Two identical halves, of which this is one, close round the coil of a 3 kW transformer in a battery converter. We need 80,000 halves a year.
- The coil's four-turn winding sees a 60 V square wave at 50 kHz. Peak flux density must stay below 0.3 T, with no air gap.
- Coil former: round bore 22.4 mm, length 43.6 mm, cheeks 43.2 mm across. Its leads leave past both ends of the core, beside its two broad faces, from 12.8 mm off the coil's axis.
- The closed core lies with one long side on a heat sink, which cools it.
- A clamp stands over it: legs 62.6 mm apart at the core's ends, side tabs 22.25 mm apart, and a roof 63.8 mm above the sink. A 6 mm foam pad under the roof should be squeezed by about a third.

The flux sets the centre leg. At 21.55 mm across it has 365 mm², so the peak is 60 / (4 x 50,000 x 4 x 0.000365) = 0.21 T. Each outer leg has 183 mm² and the yoke 8.8 x 21.65 = 190 mm². Each carries half the flux, so no section is driven noticeably harder than the centre.

The round window is 44.7 mm across and 22.2 mm deep in each half. That leaves the former 0.8 mm in length and 0.75 mm round its cheeks. The core is a slab only 21.65 mm thick, so the leads pass 2 mm clear of it. Its 59.8 mm height leaves 4 mm for the squeezed pad, and two halves make 62 mm between the clamp's legs.

Manganese-zinc ferrite resists eddy currents at 50 kHz, where solid iron would overheat. The shape has one pressing direction and no undercuts. Firing shrinks and warps it, so the three pole faces are then ground in one plane to close without a gap.

CAD program (build123d, mm):

```python
"""Transformer core."""

from build123d import *

ETD_W, ETD_HALF, ETD_LEG, ETD_WINDOW, ETD_WINDOW_H = ETD_59 = 59.8, 31, 21.65, 44.7, 22.2  # IEC 63093-6
HANG = (Align.CENTER, Align.CENTER, Align.MAX)


def etd_core(width, half, leg, window, window_h):
    """One half; its ground faces lie on z = 0."""
    with BuildPart() as core:
        Box(width, leg, half, align=HANG)
        with BuildSketch():
            Circle(window / 2)
            Circle(leg / 2 - 0.05, mode=Mode.SUBTRACT)
        extrude(amount=-window_h, mode=Mode.SUBTRACT)
    return core.part


result = etd_core(*ETD_59)
```
